- Spring contact for pins 2, 5 and 8 of an RJ45 jack; 960,000 a year.
- Datum: board top, jack face, the pin's own lane; mm.
- The plug slides in from the front. Its blade comes to rest on the contact about 8 back, 6.65 to 6.91 high. It needs about 1 N or more, through 750 matings.
- Guide comb: slot 0.62 wide, roof 8.55 high, rear wall 10.9 back. The tip rests against the roof when no plug is in.
- Well round it: floor about 1 high, front wall 2.1 back.
- Plastic grips it from 12.5 back, at 1.75 high.
- Board hole: 0.9, in the next lane, 1.02 to the side, 14.8 back; board 1.6 thick.
- The neighbour pin changes into this lane between 4.2 and 5.8 back, its underside 2.45 high. The swap cancels crosstalk.
- Current 0.5 A.

Only 4.5 mm lies between the plug's blade and the grip, too little for a straight spring that must move 0.85. So the contact runs forward as a leg, turns in a hairpin and comes back as an arm, which gives about four times the length to bend.

It is stamped from phosphor bronze, 0.5 wide and 0.4 thick, with gold on ramp and crest and tin on the tail. Inner bend radii are 1.2, three thicknesses, so the strip doesn't crack.

- **Ramp and crest.** A 22° ramp lets the plug's blade slide up to a flat crest, 7.5 high on top. The blade bends it 0.6 to 0.85. I estimate 1.05 to 1.5 N, to be tested.
- **Toe.** It rises at 40° to the comb's roof, which holds it down and so preloads the arm. The die must leave the hairpin 2° more open than drawn, which lifts the free crest by about 0.19. Without that, a blade that bends it only 0.6 would get about 1.05 × 0.6 / 0.79 = 0.8 N, too little.
- **Side step.** The leg shifts 1.02 between 4.2 and 5.8 back. It passes 0.5 below its neighbour.
- **Tail.** It ends 1.5 below the board, for solder.

The part in CadQuery (millimetres):

```python
"""Short contact, drawn as it sits under the comb's roof; free, its hairpin is 2 degrees more open."""

import cadquery as cq
from math import cos, radians, sin, tan

BOARD_T = 1.6
TAIL_END = -BOARD_T - 1.5  # where all solder tails end
PIN_PITCH = 1.02
CONTACT_W, CONTACT_T, CONTACT_R = 0.5, 0.4, 1.2
HAIRPIN_Y, RAMP, CREST_Y, CREST_Z = 2.6, 22, 7.3, 7.3
RAMP_Z = CREST_Z - (CREST_Y - HAIRPIN_Y) * tan(radians(RAMP))
TOE_Y, TOE_L, TOE_ANGLE = 9, 1.7, 40  # its tip stays between the comb's teeth over the whole stroke
TIP_Y, TIP_Z = TOE_Y + TOE_L * cos(radians(TOE_ANGLE)), CREST_Z + TOE_L * sin(radians(TOE_ANGLE))
CROSS_YS = (4.2, 5.8)
SHORT = (PIN_PITCH, 1.75, 14.8)
CARRIER_Y = 12.5


def left(direction, distance):
    """Vector of the given length, square to a direction and to its left."""
    unit = direction.normalized()
    return cq.Vector(-unit.y, unit.x) * distance


def folded(workplane, points, t, radius=None):
    """Section of a sheet along its middle line, bent at an inner radius of one thickness unless another is given."""
    bend = (radius or t) + t / 2
    points = [cq.Vector(*p) for p in points]
    section = workplane.moveTo(points[0].x, points[0].y)
    # up one side of the sheet and back down the other
    for path in (points, points[::-1]):
        start = path[0] + left(path[1] - path[0], t / 2)
        section = section.lineTo(start.x, start.y)
        for before, corner, after in zip(path, path[1:], path[2:]):
            u, v = (corner - before).normalized(), (after - corner).normalized()
            half_turn = u.getAngle(v) / 2
            setback = bend * tan(half_turn)
            arc_start = corner - u * setback + left(u, t / 2)
            arc_mid = corner + (v - u).normalized() * (bend / cos(half_turn) - bend) + left(u + v, t / 2)
            arc_end = corner + v * setback + left(v, t / 2)
            section = section.lineTo(arc_start.x, arc_start.y).threePointArc(
                (arc_mid.x, arc_mid.y), (arc_end.x, arc_end.y)
            )
        end = path[-1] + left(path[-1] - path[-2], t / 2)
        section = section.lineTo(end.x, end.y)
    return section.close()


def leg_edge(step, side):
    """The right (side 1) or left edge of a contact's step across its partner, which keeps the contact's width."""
    half, mitre = side * CONTACT_W / 2, side * step / 14
    return [(half, CROSS_YS[0] - mitre), (step + half, CROSS_YS[1] - mitre)]


def make_contact(step, leg_z, row_y):
    front, rear, half = HAIRPIN_Y + CONTACT_R + 0.7 * CONTACT_T, CARRIER_Y, CONTACT_W / 2

    # hairpin, ramp, crest and toe
    spring = folded(
        cq.Workplane("YZ"),
        [(front, leg_z), (HAIRPIN_Y, leg_z), (HAIRPIN_Y, RAMP_Z), (CREST_Y, CREST_Z), (TOE_Y, CREST_Z), (TIP_Y, TIP_Z)],
        CONTACT_T,
        CONTACT_R,
    ).extrude(half, both=True)

    # leg
    leg = (
        cq.Workplane("XY", origin=(0, 0, leg_z))
        .polyline([
            (half, front), *leg_edge(step, 1), (step + half, rear),
            (step - half, rear), *reversed(leg_edge(step, -1)), (-half, front),
        ])
        .close()
        .extrude(CONTACT_T / 2, both=True)
    )

    # knee and tail
    tail = folded(
        cq.Workplane("YZ", origin=(step, 0, 0)),
        [(rear, leg_z), (row_y, leg_z), (row_y, TAIL_END)],
        CONTACT_T,
        CONTACT_R,
    ).extrude(half, both=True)

    return spring.union(leg).union(tail)


result = make_contact(*SHORT)
```
